When a walking robot falls, an overhead line catches it by an eye bolt at the top of its torso. This part joins the eye to the torso's two side walls. Datum: midway between the walls, on the line of their screws.

1. Walls: inner faces at x = ±200, each with clearance holes for M6 at y = ±21.
2. Eye bolt: M12, with 20 mm of thread and a 30 mm collar, upright at x = 0.
3. Catch load: 2,600 N upward.
4. Main switch: a 16 mm panel switch at x = −120, with its knob on top and its nut and wires below. It clamps thin panels only.
5. Room: 42 mm to front and back of the datum, where the covers begin, and 25 mm below it, where electronics stand.
6. Three a year; every gram sits high up on a robot that has to balance.

The eye's thread sets the height: 20 mm of beam uses all of it. The width of 54 mm gives room for two M6 screws at each end, 42 mm apart, and their threads run 12 mm into solid ends.

Between the ends and a solid block under the eye, the beam is pocketed from below. That leaves a 3 mm top and two 7 mm walls, which takes out most of the metal where it does least. The 3 mm top is also the thin panel that the switch wants.

The worst section is where a pocket begins, 22 mm from the middle. There the moment is 1,300 N × 178 mm = 231 Nm. With 15,500 mm⁴ and 12.6 mm to the lower edge, the stress is 188 MPa. 6061 would leave little in hand for a shock, so the beam is milled from 7075-T6.

The part in CadQuery (millimetres):

```python
"""Torso beam. The brief's datum lies at x = 0, y = 0, z = 430, halfway up the beam."""

import cadquery as cq

PITCH = {6: 1}  # ISO 261
BASE_X = 200
BEAM_Z0 = 420
BEAM_Z1 = 440


def tapped(body, plane, points, m, depth):
    """Blind thread, with the tap drill three pitches deeper."""
    return (
        body.copyWorkplane(cq.Workplane(plane))
        .pushPoints(points)
        .cboreHole(m - PITCH[m], m, depth, depth + 3 * PITCH[m])
    )


SIDE_BEAM_SCREWS = [(y, 0) for y in (-21, 21)]
MAIN_SWITCH_X = -120

beam = cq.Workplane("XY", origin=(0, 0, BEAM_Z0)).box(
    2 * BASE_X, 54, BEAM_Z1 - BEAM_Z0, centered=(True, True, False)
)

pockets = (
    cq.Workplane("XY", origin=(0, 0, BEAM_Z0))
    .pushPoints([(-100, 0), (100, 0)])
    .rect(156, 40)
    .extrude(BEAM_Z1 - 3 - BEAM_Z0)
    .edges("|Z")
    .fillet(7)
)
beam = beam.cut(pockets)

for side in (-1, 1):
    end = cq.Plane(
        origin=(side * BASE_X, 0, (BEAM_Z0 + BEAM_Z1) / 2),
        xDir=(0, 1, 0),
        normal=(side, 0, 0),
    )
    beam = tapped(beam, end, SIDE_BEAM_SCREWS, 6, 12)

top = cq.Workplane("XY", origin=(0, 0, BEAM_Z1))
beam = beam.copyWorkplane(top).pushPoints([(0, 0)]).hole(12, BEAM_Z1 - BEAM_Z0)  # M12 for the lifting eye
beam = beam.copyWorkplane(top).pushPoints([(MAIN_SWITCH_X, 0)]).hole(16.5, 3)  # a 16 mm panel switch

result = beam
```
